A lineman charges a breaker's spring by pulling a lever outside the box. Inside, an arm on the lever's shaft must carry the driving pawl and end the lever's throw. Angles run anticlockwise from the right, seen from the front, with the lever at rest.

- Shaft end: 19 mm, 13 mm across two level flats.
- Pawl pin: 8 mm, pressed in, 33 mm out at 119.5°.
- Pawl spring's post: 5 mm, 41 mm out at 80°.
- Return spring's pin: 3 mm, 40 mm out at −10°.
- Stops: two 16 mm pins on the front wall, 52 mm out at −94.4° and −170.6°. They must allow 45° of clockwise throw.
- Pull: 250 N repeatedly, 500 N once, 157 mm from the axis. The stops take all of it.
- Room: 12 mm between wall and ratchet; the stop pins reach 9 mm from the wall.
- 600 a year.

A hard pull ends on this arm, so the stop limb sets the material. 500 N × 157 mm = 78.5 N m, which puts 1570 N on the limb where it meets the pin, 50 mm out. The limb is 12 mm wide and 5 mm thick. Where it leaves the hub, 34.5 mm nearer the axis, the stress is 1570 × 34.5 / 120 = 451 MPa. Mild steel would bend; wear plate of 450 HB holds, and comes hard enough to need no furnace afterwards.

All the interfaces lie in one plane, so the arm is a flat laser-cut plate. From a 30 mm hub, separate limbs run to the pawl pin, the two spring pins and the stops. The stop limb points to −110°, between the wall pins, and its straight flanks meet them after 0° and 45°. Hollow corners have a 3 mm radius to ease the stress.

The bore's two flats carry the torque without a key. Plate of 450 HB is too hard to broach, so the laser leaves the bore and the pin holes small, and wire erosion brings them to size. At 5 mm, the plate leaves room to both wall and ratchet.

The part in OpenSCAD (millimetres):

```openscad
// Pawl arm.

$fn = 96;

ZERO = [0, 0];
INNER_END = [19, 13];     // bore diameter, distance across its flats
HOOK_PIN_D = 3;
PAWL_PIVOT = [25.5, 21];
PAWL_POST = [41, 0];
PAWL_PIN_D = 8;
HAND_PAWL = 80;
ARM_T = 5;
ARM_HUB_R = 15;
ARM_EAR = [40, -10];      // radius, angle
LIMB_L = 55;
LIMB_HALF = 6;
CHARGE_LIMB = -110;
POST_D = 5;
PIVOT_END_R = 9;
POST_END_R = 6;
CORNER_R = 3;
eps = 0.1;

function polar(centre, radius, angle) = centre + radius * [cos(angle), sin(angle)];

// Where a point of a lever lies when the lever stands at that angle.
function swung(point, angle) = polar(ZERO, norm(point), atan2(point[1], point[0]) + angle);

pivot = swung(PAWL_PIVOT, HAND_PAWL);
post = swung(PAWL_POST, HAND_PAWL);
ear = polar(ZERO, ARM_EAR[0], ARM_EAR[1]);
limb = polar(ZERO, LIMB_L, CHARGE_LIMB);

// One arm of a lever, from one round end to another.
module lever_arm(a, ra, b, rb) {
    hull() {
        translate(a) circle(r = ra);
        translate(b) circle(r = rb);
    }
}

// A bore with two flats, which carries torque.
module flatted(d, across) {
    intersection() {
        circle(d = d);
        square([d + 2 * eps, across], center = true);
    }
}

module outline() {
    // Rounds the hollow corners between the arms.
    offset(r = -CORNER_R) offset(delta = CORNER_R) {
        lever_arm(ZERO, ARM_HUB_R, pivot, PIVOT_END_R);
        lever_arm(ZERO, ARM_HUB_R, post, POST_END_R);
        for (end = [ear, limb])
            lever_arm(ZERO, LIMB_HALF, end, LIMB_HALF);
    }
}

linear_extrude(height = ARM_T)
    difference() {
        outline();
        flatted(INNER_END[0], INNER_END[1]);
        for (hole = [[PAWL_PIN_D, pivot], [POST_D, post], [HOOK_PIN_D, ear]])
            translate(hole[1]) circle(d = hole[0]);
    }
```
